- Side wall of a quadcopter's body, on the right as seen from the front. It shields the boards and is where a hand grips.
- Datum: keel, midpoint of the four motors, top of the lower plate; y runs to the tail.
- Standoffs, 5.5 mm across, at (18.3, -70.5), (13.5, 34) and (10, 98), under a deck at z = 35. The guard is lowered over them.
- A middle plate, top at z = 10, has slots 10.6 × 2.6 mm at (23.55, ±12).
- An M3 screw at (19.3, -128.8) enters a lug whose top slopes from z = 5.5 at x = 15.7 to z = 5 at x = 22.3.
- The speed controller's edge is at x = 21.5 and must not be touched.
- Motor leads enter at about y = 22 to 31 and y = -22 to -38, up to z = 23.5.
- Battery straps need 3 mm beside the deck's edge at x = 17.5.
- Propellers pass beyond x = 31.
- A thumb pushes inward with 45 N at (24.8, 12, 19).
- Damp air; 50,000 a year.

The thumb decides the wall. I mould the guard in glass-filled nylon, 1.8 mm thick, and thicken it to 2.5 mm beside the boards. That leaves 0.8 mm to the speed controller. Two pegs drop into the middle plate right where the push comes, so the sheet doesn't have to span from standoff to standoff.

Nylon shrinks in the mould and grows in damp. The front standoff gets a round eye and fixes the guard; the middle and tail eyes are slots. The tail one allows ±0.6 mm over 168.5 mm, or 0.36%.

A shelf under the deck joins the first two eyes by a narrow lip that stays 3 mm from the deck's edge for the straps. The two low tabs are forks, open inward. Arches in the lower edge let the motor leads in, and windows save weight. The shelves thin by 1° a face for draft. A small rear tab has a 3 mm hole for a tie.

CAD program (build123d, mm):

```python
"""Right guard. Its z = 0 lies 13 mm below the brief's datum, the top of the lower plate."""

import functools
import math
from build123d import *

FOOT_H = 13
ARM_T = 7
MIDDLE_T = 3
DECK_GAP = 35
Z_ARM = FOOT_H + ARM_T
Z_MIDDLE = Z_ARM + MIDDLE_T
Z_TOP = FOOT_H + DECK_GAP
FRONT_POST, MIDDLE_POST, TAIL_POST = (18.3, -70.5), (13.5, 34), (10, 98)
POST_D = 5.5
CHEEK_X = 12.5
CHEEK_T = 3.2
LUG_X = 22.3
LOWER_LUG = ([(-108, 12.7), (-108, 18.5), (-135, 18.5), (-133.5, 9.4), (-125.2, 9.4), (-125.2, 12.7)],
             [(-116, 12.9), (-116, 18), (-132, 18), (-132.8, 9.7), (-125.5, 9.7), (-125.5, 12.9)])
GUARD_T, TAB_T, TAB_DRAFT, GUARD_PLAY, GUARD_X = 1.8, 2, 1, 0.2, 24.8
GRIP_T, GRIP_SPAN = 2.5, (-35, 40)  # the sheet is thicker beside the boards, where a hand takes it
GUARD_TOP, CREASE_Z, SILL_Z = Z_TOP - 0.1, 32, 15
GUARD_ROWS = [(-155, 24.2, 24.2), (-140, 24.4, 24.8), (-113, 24.4, 29), (-73, 24.4, 29), (-62, 24.5, 24.5), (-35, 25.4, 25.4), (-18, GUARD_X, GUARD_X), (18, GUARD_X, GUARD_X),
              (40, 23.5, 23.5), (45, 21.6, 21.6), (84, 19.3, 19.3), (103, 16.2, 16.2), (118, 16.2, 16.2)]
GUARD_SIDE = [(-142, 16), (-118, 44), (-112, GUARD_TOP), (41, GUARD_TOP), (42, 40), (100, 40), (100, 34), (46, Z_MIDDLE), (35, Z_MIDDLE),
              (35, 33), (31, 37.5), (22, 37.5), (18.5, 36), (16.5, 33), (16.5, Z_MIDDLE), (-16.5, Z_MIDDLE), (-16.5, 33), (-18.5, 36), (-22, 37.5), (-38, 37.5), (-44, 31),
              (-44, Z_MIDDLE), (-47, 20.5), (-56, FOOT_H + 0.1), (-77, FOOT_H + 0.1), (-81, 17), (-113, 17)]
GUARD_WINDOWS = [[(-120, 21.5), (-122, 32), (-113, 43.5), (-92, 43.5), (-84, 32), (-86, 21.5)],
                 [(-62, 24), (-62, 42), (-43, 42), (-49, 33), (-49, 26), (-52, 24)],
                 [(-6, 29), (-11, 34), (-11, 44), (11, 44), (11, 34), (6, 29)],
                 [(50, 27), (50, 36), (88, 36)]]
TOP_TAB = [(25, 40), (10, 38.7), (8.5, 34), (10, 29.5), (18, 27), (22, 19), (22, 0), (20.5, -16), (20.5, -55), (14, -66), (13.5, -74), (18.5, -80), (19.5, -96), (23.5, -100), (25, -100)]
FACET_W, FACET_DROP = 2.2, 1.2  # the shelf slopes where it leaves the lip, ahead of the middle standoff
SILL_TAB = [(29, -62), (16.5, -65.5), (16.5, -75.5), (29, -76)]
TAIL_TAB = [(17.5, 90), (6.5, 94), (5.3, 98), (6.5, 102.6), (15.5, 103.2)]
GUARD_EYES = [(FRONT_POST, 0), (MIDDLE_POST, 0.8), (TAIL_POST, 1.2)]  # standoff, float along the guard for shrinkage and damp
PEG_Y = 12
PEG_W = 7
PEG_L = 2.5
PEG_LEAD = 0.6
TIE_TAB, TIE_HOLE, TIE_HOLE_D = [(20.6, 48), (29, 49.5), (29, 60), (24.7, 69.5), (19.5, 70)], (25.5, 54), 3  # outside the sheet, for a tie
RAIL_TOP = 40
FLAP_TAB = [(27, -123), (22, -125), (16.7, -125.5), (16.7, -132), (22, -133), (27, -135)]  # ties the guard's nose flap to the lug that the M3 screw enters
FLAP_SCREW, FLAP_HOLE_D, FLAP_TOP = (19.3, -128.8), 3.4, 20.4


def whole(half):
    """A symmetric outline from its right half."""
    return half + [(-x, y) for x, y in reversed(half) if x]


def outline(points, radius=0):
    """A polygon with round corners, facing up."""
    area = sum(a[0] * b[1] - b[0] * a[1] for a, b in zip(points, points[1:] + points[:1]))
    with BuildSketch(mode=Mode.PRIVATE) as sketch:
        Polygon(*(points if area > 0 else points[::-1]), align=None)
        if radius:
            fillet(sketch.vertices(), radius)
    return sketch.sketch


def guard_sheet(inside, outside):
    """The faceted sheet of the right guard, between two offsets from its outer face."""
    sections = []
    for y, upper, sill in GUARD_ROWS:
        face = [(sill, 0), (sill, SILL_Z), (upper, CREASE_Z), (upper, Z_TOP + 15)]
        thicker = GRIP_T - GUARD_T if GRIP_SPAN[0] <= y <= GRIP_SPAN[1] else 0
        corners = [(x + outside, y, z) for x, z in face] + [(x + inside - thicker, y, z) for x, z in reversed(face)]
        sections.append(Wire.make_polygon(corners))
    return Solid.make_loft(sections, ruled=True)


def guard_tab(points, top, way=-1):
    """A shelf that thins away from the sheet, for draft."""
    xs = [x for x, _ in points]
    root, tip = (max(xs), min(xs))[::-way]
    thin = abs(tip - root) * math.tan(math.radians(TAB_DRAFT))
    with BuildPart(mode=Mode.PRIVATE) as tab:
        extrude(Pos(0, 0, top) * outline(points), -TAB_T)
        extrude(Plane.XZ * outline([(root, top), (tip, top - thin), (tip, top - TAB_T + thin), (root, top - TAB_T)]), 150, both=True, mode=Mode.INTERSECT)
    return tab.part


def guard_facet():
    """The wedge that is taken off the upper shelf's slanted edge; it ends in line with the edge before it, so that it draws."""
    before, start, end = (Vector(*p, GUARD_TOP) for p in TOP_TAB[3:6])
    along = (end - start).normalized()
    section = Plane(start - along * FACET_W, x_dir=Vector(0, 0, 1).cross(along), z_dir=along)
    with BuildPart(mode=Mode.PRIVATE) as wedge:
        extrude(section * outline([(FACET_W, 0), (-FACET_W, 0), (-FACET_W, -2 * FACET_DROP)]), 2 * (end - start).length)
        split(bisect_by=Plane.YZ.offset(end.X), keep=Keep.BOTTOM)
        split(bisect_by=Plane(start, z_dir=(start - before).cross(Vector(0, 0, 1))), keep=Keep.TOP)
    return wedge.part


def flap_tab():
    """Its underside lies on the lug's cast slope, which is its draft."""
    root_z, tip_z = (max(z for _, z in lug) for lug in LOWER_LUG)
    root_x = CHEEK_X + CHEEK_T
    far = 2 * LUG_X - root_x
    with BuildPart(mode=Mode.PRIVATE) as tab:
        extrude(Plane.XZ * outline([(root_x, root_z), (far, 2 * tip_z - root_z), (far, FLAP_TOP), (root_x, FLAP_TOP)]), 150)
        extrude(outline(FLAP_TAB), FLAP_TOP + 1, mode=Mode.INTERSECT)
    return tab.part


def guard_holes(tie_tab):
    """The eyes for the standoffs, and the tie's hole, seen from above."""
    with BuildSketch(mode=Mode.PRIVATE) as holes:
        for place, slack in GUARD_EYES:
            with Locations(place):
                if slack:
                    SlotCenterToCenter(slack, POST_D + GUARD_PLAY, rotation=90)
                else:
                    Circle((POST_D + GUARD_PLAY) / 2)
        if tie_tab:
            with Locations(TIE_HOLE):
                Circle(TIE_HOLE_D / 2)
    return holes.faces()


@functools.cache
def guard_blank(tie_tab):
    foot, tip = PEG_W / 2, PEG_W / 2 - PEG_LEAD
    with BuildPart() as guard:
        extrude(Plane.YZ * outline(GUARD_SIDE, 0.8), 40)
        for y in (PEG_Y, -PEG_Y):
            extrude(Plane.YZ * outline([(y + u, z) for u, z in whole([(foot, Z_MIDDLE), (tip, Z_MIDDLE - PEG_L)])]), 40)
        for window in GUARD_WINDOWS:
            extrude(Plane.YZ * outline(window, 1), 40, mode=Mode.SUBTRACT)
        add(guard_sheet(-GUARD_T, 0), mode=Mode.INTERSECT)
        for points, top in ((TOP_TAB, GUARD_TOP - 0.05), (SILL_TAB, FOOT_H + TAB_T + 0.15), (TAIL_TAB, RAIL_TOP - 0.05)):
            add(guard_tab(points, top) & guard_sheet(-30, -GUARD_T / 2))
        add(guard_facet(), mode=Mode.SUBTRACT)
        add(flap_tab() & guard_sheet(-30, -GUARD_T / 2))
        if tie_tab:
            add(guard_tab(TIE_TAB, RAIL_TOP - 0.05, 1))
        with BuildSketch():  # the two low tabs are forks, open inward
            for (x, y), width in ((FRONT_POST, POST_D + GUARD_PLAY), (FLAP_SCREW, FLAP_HOLE_D)):
                with Locations((x / 2, y)):
                    SlotCenterToCenter(x, width)
        extrude(amount=FLAP_TOP + 1, mode=Mode.SUBTRACT)
    return guard.part


side = 1

with BuildPart() as part:
    add(guard_blank(side > 0))
    extrude([Pos(0, 0, CREASE_Z + 1) * hole for hole in guard_holes(side > 0)], Z_TOP - CREASE_Z, mode=Mode.SUBTRACT)
    if side < 0:
        mirror(about=Plane.YZ, mode=Mode.REPLACE)

result = part.part
```
